This member carries the free wheels of one rubber track on a farm rover, and stands between twin wheels whose inner faces are 36 mm apart.

Datum: tool end and top face.
- Three frame plates, 70 mm wide, lie on top at 50, 295 and 650 mm.
- Bogie pivot tubes, 25 mm outside, pass through crosswise at 244 and 494 mm, 33 mm down, and must stay square.
- An idler slider, 20 mm thick and 40 mm high with 4 mm chamfers along its edges, its middle 25 mm down, slides in and out at the tool end, and reaches up to 170 mm in.
- Two M10 bolts at 25 and 110 mm, 21 mm down, clamp the slider to one side, against a 1 mm shim glued there. A 19.7 mm sleeve on each reaches it from the other side.
- Wheel hangers stand below at 61 and 674 mm, a roller post above at 383 mm, and the slider's adjusting block above from 111 to 141 mm.
- Worst loads: 1,420 N on the idler's axle, up to 133 mm outside the tool end, or on either pivot.
- Mud, stones; 50 a year.

A tube is the obvious form, since the slider needs a guide and the pivots need two walls. I use 30 × 50 × 4 mm tube in S235, sawn to 697 mm, ground inside at the tool end and drilled.

- **Section:** the inside is 22 × 42 mm, which leaves 1 mm all round the slider; the shim fills it on the clamped side. Welded tube has a seam inside, which can stand 1 mm or more proud and would jam the slider. I have it ground flush for 180 mm from the tool end, 10 mm past the slider's reach, before the pivot tubes go in. Outside, 3 mm stays free to the wheels on each side.
- **Pivot holes:** 25 mm through both walls, so that each pivot tube is welded at two places and can't tilt.
- **Clamp holes:** 10.5 mm through, opened to 20 mm in one wall only. The sleeve passes there and presses the slider and its shim on the other wall, so tightening doesn't squash the tube.

With the load on the idler, the moment at the first frame plate is 1,420 N × 183 mm = 260 N m, about 43 MPa. With it on the second pivot, the section cut by the 25 mm hole sees about 30 MPa.

CAD program (CadQuery, mm):

```python
"""Track beam. The origin is the middle of the tool end, 25 mm below the top face; X runs along the beam and Z points up.
The constants give places on the rover, where the tool end is at X = -325 and the top face at Z = 153."""

import cadquery as cq

PIVOT_X = (-81, 169)
PIVOT_Z = 120
PIVOT_D = 25
CLOSE_M10 = 10.5
BEAM, BEAM_X, BEAM_Z0 = (30, 50, 4, 8), (-325, 372), 103
CLAMP_X = (-300, -215)
CLAMP_Z = 132
CLAMP_SLEEVE_HOLE = 20
ALONG_X, ALONG_Y = "YZ", "XZ"  # sketch planes for holes along X (y, z) and along Y (x, z)


def tube(section, length, plane):
    """Square or rectangular tube from a plane."""
    w, h, wall, r = section
    outer = cq.Workplane(plane).rect(w, h).extrude(length).edges("|X").fillet(r)
    inner = cq.Workplane(plane).rect(w - 2 * wall, h - 2 * wall).extrude(length)
    if r > wall:
        inner = inner.edges("|X").fillet(r - wall)
    return outer.cut(inner)


BEAM_ZC = BEAM_Z0 + BEAM[1] / 2
BEAM_PIVOT_HOLES = [(x - BEAM_X[0], PIVOT_Z - BEAM_ZC) for x in PIVOT_X]
BEAM_CLAMP_HOLES = [(x - BEAM_X[0], CLAMP_Z - BEAM_ZC) for x in CLAMP_X]

pivot_holes = cq.Workplane(ALONG_Y).pushPoints(BEAM_PIVOT_HOLES).circle(PIVOT_D / 2).extrude(BEAM[0], both=True)
clamp_holes = cq.Workplane(ALONG_Y).pushPoints(BEAM_CLAMP_HOLES).circle(CLOSE_M10 / 2).extrude(BEAM[0], both=True)
# the sleeve holes open only the +Y wall
sleeve_holes = cq.Workplane(ALONG_Y).pushPoints(BEAM_CLAMP_HOLES).circle(CLAMP_SLEEVE_HOLE / 2).extrude(-BEAM[0])

result = (
    tube(BEAM, BEAM_X[1] - BEAM_X[0], ALONG_X)  # the weld seam inside is ground flush for 180 from the tool end, for the slider
    .cut(pivot_holes)
    .cut(clamp_holes)
    .cut(sleeve_holes)
)
```
